A crop robot's arch stands in four aluminium sockets. Each leg is bolted against the socket's outer wall with a packing block behind it. Between the block and the inner wall a gap remains, nominally 1.5 mm, that differs from socket to socket. This part fills it.

- The socket is 52 mm wide inside; its inner wall is 235 high.
- Three M5 screws cross the gap into the block, 44, 124 and 153 mm above the socket's floor. They lie 14 mm to one side of the middle: left in two sockets, right in the other two.
- It goes in from above, after the arch is bolted.
- When the arch rocks, it is squeezed with up to 10 kN.
- Rain gets in. Socket and block are of painted aluminium.
- 160 a year.

The part is only squeezed, so a flat plate does the job: 10 kN over half its face is under 2 MPa. What matters is an exact thickness that stays exact. That points to stainless shim stock, which needs no coating in a wet socket. Bare aluminium would corrode against it there, so the paint on socket and block must be whole. It is laser-cut, nominally 1.5 thick, and the fitter picks the thickness that fills the gap he finds.

At 49.4 × 231 mm it drops into the 52 mm socket without catching and supports the block over nearly its full height. The corners are rounded by 2. It has six holes instead of three, mirrored about the middle, so one shape serves both hands. They are 6.6 mm for M5 screws, which leaves room to find the threads behind.

CAD program (FreeCAD, mm):

```python
"""Foot shim. Goes behind the packing block once the arch is bolted; its thickness is picked to fill the gap. Drawn lying flat: y runs up from the socket's floor."""

import FreeCAD as App
import Part
from FreeCAD import Vector

FOOT_DEPTH, FOOT_H, FOOT_CHAMFER = 60, 255, 24
FOOT_WALL = 4
PACKER_PLAY = 0.6
SHIM_T = 1.5
FOOT_SIDE_SCREWS = (44, 124, 153)
FOOT_SIDE_Y = 14
CLEAR = {3: 3.4, 4: 4.5, 5: 5.5, 6: 6.6, 8: 9, 10: 11}  # ISO 273 medium

PACKER_HALF = FOOT_DEPTH / 2 - FOOT_WALL - PACKER_PLAY / 2

shim = Part.makeBox(2 * (PACKER_HALF - 1), FOOT_H - FOOT_CHAMFER, SHIM_T, Vector(1 - PACKER_HALF, 0, 0))
corners = [e for e in shim.Edges if e.BoundBox.ZLength > SHIM_T / 2]
shim = shim.makeFillet(2, corners)

holes = [
    Part.makeCylinder(CLEAR[6] / 2, SHIM_T + 2, Vector(hand * FOOT_SIDE_Y, z, -1))
    for hand in (-1, 1)
    for z in FOOT_SIDE_SCREWS
]
shim = shim.cut(Part.makeCompound(holes))

result = shim
Part.show(result)
```
